- Keeps a robot's leg from sliding off the end of its hip shaft.
- The shaft is 5 mm in diameter, plain, and stands 5.6 mm out of the leg's flat outer face (the datum).
- The leg swings by ±14° against the part and needs 0.1 mm of end play, set by the student at assembly with hand tools. It must come off again for repair.
- Load: the robot's whole weight along the shaft, 4.7 N, if it is held up by one leg.
- Nothing may catch on fingers or clothes. Seen from outside; dry indoor use.
- 12,000 a year.

End play that is set by hand on a plain shaft calls for a ring with a set screw: it locks anywhere and needs no groove. An M3 screw holds far more than 4.7 N.

The screw is 2 mm long. On a 5 mm shaft its outer end lies at a radius of 4.5 mm, so an outside diameter of 9 mm makes it flush only along its middle. The end is flat and 3 mm wide, and 1.5 mm to each side the surface of such a ring has dropped to √(4.5² − 1.5²) = 4.24 mm. There the screw's rim would stand 0.26 mm proud, or 0.2 mm once tightening has taken up the bore's play, and could catch on fingers or clothes. The outside diameter is therefore 10 mm: the surface beside the screw is then at √(5² − 1.5²) = 4.77 mm, and the whole end lies below it. The wall is 2.45 mm, and the screw fills nearly four turns of its thread. A length of 5.5 mm leaves 1.25 mm beside the thread at each end, and with the 0.1 mm of play it ends level with the shaft.

The ring is turned from free-cutting brass bar, which bores and taps cleanly at 12,000 a year, and then nickel-plated for looks. The bore is 5.1 mm, and the edges have 0.3 mm chamfers.

CAD program (CadQuery, mm):

```python
"""Hip collar. z = 0 is its inner end, 0.1 mm (the end play) outside the leg's face; z points outward."""

import cadquery as cq

HIP_COLLAR_D, HIP_COLLAR_L, HIP_COLLAR_BORE = 10, 5.5, 5.1  # the set screw's flat end lies wholly below the surface
SET_D = 3
CHAMFER = 0.3
d = HIP_COLLAR_D
length = HIP_COLLAR_L
bore = HIP_COLLAR_BORE

ring = (
    cq.Workplane("XY")
    .circle(d / 2)
    .circle(bore / 2)
    .extrude(length)
    .edges("%CIRCLE")
    .chamfer(CHAMFER)
)
set_hole = cq.Workplane("YZ", origin=(0, 0, length / 2)).circle(SET_D / 2).extrude(d)

result = ring.cut(set_hole)
```
